Please design the carrier for a 10.2 kg battery that hangs between the two side beams of a spraying drone. Datum: midway between the beams, at their mid-height, at the battery's middle.

- Beams: inner faces 260 mm apart, 60 mm high. Each has M4 threads 30 mm forward and 24 mm aft, at 17 mm above and below.
- Frame bolts: M6, put in from between the beams once the carrier is in place. Their 10 mm heads need 11 mm of way at 4, 44 and 59 mm aft, at the same heights.
- Battery: 238 mm wide, 120 mm long, underside 90 mm below the datum. It comes from above, along a rail on each side that uses the forward threads.
- Socket under it: 90 x 28 mm and 20 mm high, two M4 threads 72 mm apart across the aircraft. It goes up into a recess in the battery's underside, so both stand at the same level. Two 12 mm leads leave downward, 15 mm either side of the middle.
- A cover lies on the beams' tops.

Load is 3 g, or 300 N. It gets hosed down. 1,000 a year.

A U of sheet does the whole job: the uprights lie on the beams and the floor carries battery and socket. I cut it from 2 mm 5052-H32, which bends well, and fold it twice with an inside radius of 2 mm. It needs no tool of its own.

It is 260 mm wide outside and 106 mm long. That length stops just short of the bolts' ways at 59 mm, so only the two nearer pairs need 11 mm holes. The uprights end 28 mm above the datum, 2 mm under the cover.

Eight M4 screws share the 300 N, under 40 N each. The sheet leaves 9 mm beside the battery, and the rails stand in that space and reach into its flanks.

The floor has a 50 x 16 mm slot for the leads, two holes for the socket, and two openings of 44 x 70 mm that let wash water out. Anodising protects it from the spray.

CAD program (FreeCAD, mm):

```python
"""Battery cradle."""

import math
import FreeCAD as App
import Part
from FreeCAD import Vector

SLOPE = 15
HINGE_Y = 307
BEAM_X = 140
BEAM_W = 20
KEY_WAY = 11
BOLT_Z = 17
BRACKET_BOLTS = (-3, 12, 52)
SHEET_T = 2
SHEET_BEND = 2
BATTERY_Y = 262
CRADLE_FLOOR = -92
CRADLE_L = 106
CRADLE_TOP = 28
SOCKET_SCREW = 36
RAIL_Y = 232
CRADLE_SCREW_Y = 286
CLEAR = {3: 3.4, 4: 4.5, 5: 5.5, 6: 6.6, 8: 8.5}


def cos(angle):
    return math.cos(math.radians(angle))


HINGE_RUN = HINGE_Y / cos(SLOPE)
BEAM_OUT = BEAM_X + BEAM_W / 2
BEAM_IN = BEAM_X - BEAM_W / 2


def cradle_holes():
    """(y, z, d) in each upright: for its own screws, and ways to the rear brackets' bolts; the first pair lies behind it."""
    columns = [(RAIL_Y, CLEAR[4]), (CRADLE_SCREW_Y, CLEAR[4]), *((HINGE_RUN - run, KEY_WAY) for run in BRACKET_BOLTS[1:])]
    return [(y - BATTERY_Y, z, d) for y, d in columns for z in (BOLT_Z, -BOLT_Z)]


CRADLE_VENT, CRADLE_VENT_X, SOCKET_WAY = (44, 70), 86, (50, 16)


def rounded_opening(x, width, length, radius):
    """A cutter through the floor, centred on (x, 0), with rounded corners."""
    box = Part.makeBox(width, length, SHEET_T, Vector(x - width / 2, -length / 2, CRADLE_FLOOR))
    return box.makeFillet(radius, [e for e in box.Edges if e.BoundBox.ZLength > SHEET_T / 2])


def cradle_floor_openings():
    openings = [rounded_opening(0, *SOCKET_WAY, 6)]
    for side in (-1, 1):
        openings.append(Part.makeCylinder(CLEAR[4] / 2, SHEET_T, Vector(side * SOCKET_SCREW, 0, CRADLE_FLOOR)))
        openings.append(rounded_opening(side * CRADLE_VENT_X, *CRADLE_VENT, 10))
    return openings


def bent_block(half_width, bottom, height, radius):
    """A block along the cradle, with its two long bottom edges rounded."""
    box = Part.makeBox(2 * half_width, CRADLE_L, height, Vector(-half_width, -CRADLE_L / 2, bottom))
    edges = [e for e in box.Edges if e.BoundBox.YLength > CRADLE_L / 2 and e.CenterOfMass.z < bottom + height / 2]
    return box.makeFillet(radius, edges)


outside = bent_block(BEAM_IN, CRADLE_FLOOR, CRADLE_TOP - CRADLE_FLOOR, SHEET_BEND + SHEET_T)
inside = bent_block(BEAM_IN - SHEET_T, CRADLE_FLOOR + SHEET_T, 150, SHEET_BEND)
cradle = outside.cut(inside)

for y, z, d in cradle_holes():
    cradle = cradle.cut(Part.makeCylinder(d / 2, 2 * BEAM_OUT, Vector(-BEAM_OUT, y, z), Vector(1, 0, 0)))
for opening in cradle_floor_openings():
    cradle = cradle.cut(opening)

result = cradle.removeSplitter()
Part.show(result)
```
